Fixed body of a small screw-driven slide. Datum: screw axis, x from the rear face.

- Rear: collar, M26 x 1 to x = 8.5, pilot 22.96 mm to 17.1, 27.8 mm flange seating at 1.8; 2 mm pin, 5 mm deep, at y −8, z 13.9.
- Inside: 22.8 mm glide ring with two keys, 7.7 mm wide, reaching y ±13.9.
- Front: cap flange 27.2 mm square, back at x = 95, lugs 9 mm wide to y ±14.8; M2 screws on a 22.4 mm square.
- Top: guide carriage 20 x 40.9 mm, centre x = 80.2, underside z = 14.8, M3 threads on 16 x 15 mm. M5 air port at x 24, y −9.5. A table passes at z = 17.
- Base: four soft plugs for 6 mm holes, rim 7.1 mm across and 0.9 mm thick, sunk flush, shut the way to the carriage's screws.
- Users: M4 screws and 7 mm sleeves below; side clamps in 2.5 mm mouths, switch brackets in 4.7 mm ones.

Guide load 991 N up, down or sideways. Width under 36 mm. IP40. 3,000 a year.

Keyways and side slots run the full length, so the body is an extrusion in 6063-T6, sawn, milled and anodised. It is 32 mm square, which leaves 4.5 mm over a 23 mm bore and 3.3 mm under the carriage's pocket.

The pocket's +y wall is the carriage's datum; 0.12 mm of room lies at the other. The carriage's screws can only come from below, so four 6 mm holes cross base and bore to seats 2.5 mm under the carriage. The bore is finished after these holes, so that no burr is left for the glide ring.

The keyways are 8 mm wide and reach 14.3 mm from the axis, which clears the keys by 0.4 mm at their tips.

The base has four M4 threads on 60 x 22 mm, the front pair under the guide. They are 6.5 mm deep, and their drill stays 1.1 mm from the bore. The sleeves' seats lie between them, on the centre line.

CAD program (FreeCAD, mm):

```python
"""Housing."""

import math
import FreeCAD as App
import Part
from FreeCAD import Vector

EDGE, MOUTH = 0.3, 0.2                      # lead-in of shafts and bores, and of small holes
POINT = 140                                 # angle of the drills
PITCH = {1.6: 0.35, 2: 0.4, 2.5: 0.45, 3: 0.5, 4: 0.7, 5: 0.8}      # ISO metric coarse
CLEAR = {2: 2.2, 2.5: 2.9, 3: 3.4, 4: 4.5}                          # clearance holes
BODY, BODY_L, BODY_R = 32, 96.5, 0.7
BORE_D, RAW_BORE = 23, 22.5                 # H8, bored from the extrusion's size
KEYWAY_W, KEYWAY_Y, KEYWAY_R = 8, 14.3, 0.5                         # their mouths beside the collar keep out a 1 mm wire (IP40)
SLOT_DEPTH, SLOT_LIP, SLOT_UNDERCUT = 1.5, 0.5, 0.4
SLOTS = [(5.6, 10.3), (-12.5, -10)]
MOUNT_M, MOUNT_TAP = 4, 6.5                 # ISO M4 mounting threads in the base, blind between bore and slots
MOUNT_X, MOUNT_PITCH, MOUNT_SPAN = 20, 60, 22                       # two rows, the front one under the guide's centre
RECESS_D, RECESS_DEPTH = 28, 1.8
COLLAR_M, COLLAR_P, COLLAR_THREAD_END = 26, 1, 8.5
COLLAR_TAP = COLLAR_THREAD_END + 3 * COLLAR_P                       # the tap's lead lies beyond the collar's thread
COLLAR_CORE = COLLAR_TAP + 1.5 * COLLAR_P
PIN_D, PIN_L, PIN_OUT, PIN_RADIUS, PIN_ANGLE = 2, 8, 3, 16, 30      # clocks the motor kit
PIN_AT = (-PIN_RADIUS * math.sin(math.radians(PIN_ANGLE)), PIN_RADIUS * math.cos(math.radians(PIN_ANGLE)))
PORT_M, PORT_AT = 5, (24, -9.5)             # ISO M5 air port
PORT_TAP, PORT_FLOOR, PORT_D, PORT_DEPTH = 4.3, 5.6, 3, 13
ACCESS_D, ACCESS_RIM_D, ACCESS_RIM_H = 6, 7.4, 0.9                  # way in for the carriage screws
SEAT_DEPTH, SEAT_PLAY, SEAT_R, SEAT_WALL = 1.2, 0.12, 2.2, 2.5      # carriage pocket: its +y wall is the datum, and the play lies at the other
GUIDE_M = 3
BLOCK_W = 20
BLOCK_L = 40.9
BLOCK_HOLES = (16, 15)
GUIDE_BEHIND_YOKE = 31.8
YOKE_FACE = 112
SLEEVE_D, SLEEVE_H = 7, 1.6                 # H7, for 7 mm centring sleeves
BLOCK_X, BLOCK_Z = YOKE_FACE - GUIDE_BEHIND_YOKE, BODY - SEAT_DEPTH
SEAT_X = BLOCK_X - BLOCK_L / 2 - SEAT_R
BLOCK_SCREWS = [(BLOCK_X + i * BLOCK_HOLES[0] / 2, j * BLOCK_HOLES[1] / 2) for i in (-1, 1) for j in (-1, 1)]
MOUNT_SEATS = [(MOUNT_X + k * MOUNT_PITCH, 0) for k in (0, 1)]
MOUNT_HOLES = [(x, s * MOUNT_SPAN / 2) for x, _ in MOUNT_SEATS for s in (-1, 1)]
CAP_SUNK = 1.5
CAP_PLAY = 0.2
CAP_M = 2
CAP_SQUARE = 22.4
CAP_TAP = 4.2
CAP_CORNER_R, CAP_LAP = 2.4, 0.5            # a square flange, whose tabs lap over the keyways' ends
CAP_SCREWS = [(i * CAP_SQUARE / 2, j * CAP_SQUARE / 2) for i, j in ((1, 1), (-1, 1), (-1, -1), (1, -1))]


def across(x):
    """The plane square to the screw at x, looking forward; its own x and y are y and z."""
    return facing((x, 0, 0), (1, 0, 0), (0, 1, 0))


def half_section(points):
    """Half a round piece's section, from (x, diameter) corners, for revolving about x."""
    corners = [Vector(x, d / 2, 0) for x, d in points]
    return Part.Face(Part.makePolygon(corners + corners[:1]))


def drill(plane, spots, d, depth, mouth=0.0, point=0):
    """Holes into the face that the plane lies in, with a chamfered mouth and a drill's point of that angle."""
    r = d / 2
    tip = r / math.tan(math.radians(point / 2)) if point else 0
    rim = [(r, -mouth), (r + mouth, 0)] if mouth else [(r, 0)]
    corners = [Vector(x, 0, z) for x, z in [(0, 0), (0, -depth - tip), (r, -depth), *rim, (0, 0)]]
    tool = Part.Face(Part.makePolygon(corners)).revolve(Vector(0, 0, 0), Vector(0, 0, 1), 360)
    return [tool.transformed((plane * App.Placement(Vector(x, y, 0), App.Rotation())).toMatrix()) for x, y in spots]


def facing(origin, normal, x_dir):
    """A face to drill from: origin, outward normal and the direction of its own x."""
    z_axis, x_axis = Vector(*normal), Vector(*x_dir)
    return App.Placement(Vector(*origin), App.Rotation(x_axis, z_axis.cross(x_axis), z_axis, "ZXY"))


def rear_face(x):
    """Looking at the rear of a piece: its own x and y are -y and z."""
    return facing((x, 0, 0), (-1, 0, 0), (0, -1, 0))


def tap_hole(m, depth):
    """Core diameter and drilled depth for a blind thread."""
    return m - PITCH[m], depth + 1.5 * PITCH[m]


def rounded_block(length, width, height, radius):
    """A block standing centred on the origin, with its upright edges rounded."""
    block = Part.makeBox(length, width, height, Vector(-length / 2, -width / 2, 0))
    return block.makeFillet(radius, [e for e in block.Edges if abs(e.CenterOfMass.z - height / 2) < 1e-6])


def housing_section():
    """The extruded profile: a square with two undercut slots a side, round a bore with two keyways."""
    side, floor = BODY / 2, BODY / 2 - SLOT_DEPTH
    profile = rounded_block(BODY, BODY, BODY_L, BODY_R)
    for low, high in SLOTS:
        for s in (-1, 1):
            corners = [(side, low), (side, high), (side - SLOT_LIP, high), (floor + EDGE, high + SLOT_UNDERCUT), (floor, high + SLOT_UNDERCUT - EDGE),
                       (floor, low - SLOT_UNDERCUT + EDGE), (floor + EDGE, low - SLOT_UNDERCUT), (side - SLOT_LIP, low), (side, low)]
            slot = Part.Face(Part.makePolygon([Vector(s * y, z, 0) for y, z in corners]))
            profile = profile.cut(slot.extrude(Vector(0, 0, BODY_L)))
    profile = profile.cut(Part.makeCylinder(RAW_BORE / 2, BODY_L))
    profile = profile.cut(Part.makeBox(2 * KEYWAY_Y, KEYWAY_W, BODY_L, Vector(-KEYWAY_Y, -KEYWAY_W / 2, 0)))
    # The keyways' long edges, at their ends and at the bore
    edges = [e for e in profile.Edges
             if e.BoundBox.ZLength > BODY_L / 2 and abs(abs(e.CenterOfMass.y) - KEYWAY_W / 2) < 1e-4]
    return profile.makeFillet(KEYWAY_R, edges)


def cap_outline(play, depth):
    """The front cap's flange with the tabs that shut the keyways; with play, the recess that takes it."""
    side, lap = CAP_SQUARE + 2 * CAP_CORNER_R + play, CAP_LAP + play / 2
    flange = rounded_block(side, side, depth, CAP_CORNER_R + play / 2)
    tabs = rounded_block(2 * (KEYWAY_Y + lap), KEYWAY_W + 2 * lap, depth, KEYWAY_R + lap)
    return flange.fuse(tabs).removeSplitter()


top, base = facing((0, 0, BODY / 2), (0, 0, 1), (1, 0, 0)), facing((0, 0, -BODY / 2), (0, 0, -1), (1, 0, 0))
housing = housing_section().transformed(across(0).toMatrix())
housing = housing.cut(drill(rear_face(0), [(0, 0)], BORE_D, BODY_L))

# Rear end: recess, thread and lead-in for the collar, and the index pin's hole
core = COLLAR_M - COLLAR_P
collar = half_section([(0, 0), (0, RECESS_D), (RECESS_DEPTH, RECESS_D), (RECESS_DEPTH, COLLAR_M), (COLLAR_TAP, COLLAR_M), (COLLAR_TAP, core), (COLLAR_CORE, core),
                       (COLLAR_CORE, BORE_D + 2 * EDGE), (COLLAR_CORE + EDGE, BORE_D), (COLLAR_CORE + EDGE, 0)])
housing = housing.cut(collar.revolve(Vector(0, 0, 0), Vector(1, 0, 0), 360))
housing = housing.cut(drill(rear_face(0), [(-PIN_AT[0], PIN_AT[1])], PIN_D, PIN_L - PIN_OUT, MOUTH, POINT))

# Front end: recess and threads for the cap
floor = across(BODY_L - CAP_SUNK)
housing = housing.cut(cap_outline(CAP_PLAY, CAP_SUNK).transformed(floor.toMatrix()))
housing = housing.cut(drill(floor, [(0, 0)], BORE_D, 1, EDGE))
housing = housing.cut(drill(floor, CAP_SCREWS, CAP_M, CAP_TAP))
housing = housing.cut(drill(floor, CAP_SCREWS, *tap_hole(CAP_M, CAP_TAP), point=POINT))

# Top: carriage pocket and air port
seat = rounded_block(BODY_L, BLOCK_W + SEAT_PLAY, SEAT_DEPTH, SEAT_R)
housing = housing.cut(seat.translated(Vector(SEAT_X + BODY_L / 2, -SEAT_PLAY / 2, BODY / 2 - SEAT_DEPTH)))
housing = housing.cut(drill(top, BLOCK_SCREWS, CLEAR[GUIDE_M], BODY / 4))
for d, depth in ((PORT_M, PORT_TAP), (PORT_M - PITCH[PORT_M], PORT_FLOOR), (PORT_D, PORT_DEPTH)):
    housing = housing.cut(drill(top, [PORT_AT], d, depth))

# Base: the carriage screws pass through it to seats above the bore
housing = housing.cut(drill(base, BLOCK_SCREWS, ACCESS_D, BLOCK_Z - SEAT_WALL))
housing = housing.cut(drill(base, BLOCK_SCREWS, ACCESS_RIM_D, ACCESS_RIM_H))

# Mounting face: four threads, and two H7 seats for 7 mm centring sleeves in line with the travel
housing = housing.cut(drill(base, MOUNT_HOLES, MOUNT_M, MOUNT_TAP, MOUTH / 2))
housing = housing.cut(drill(base, MOUNT_HOLES, *tap_hole(MOUNT_M, MOUNT_TAP), point=POINT))
housing = housing.cut(drill(base, MOUNT_SEATS, SLEEVE_D, SLEEVE_H, MOUTH))

result = housing.removeSplitter()
Part.show(result)
```
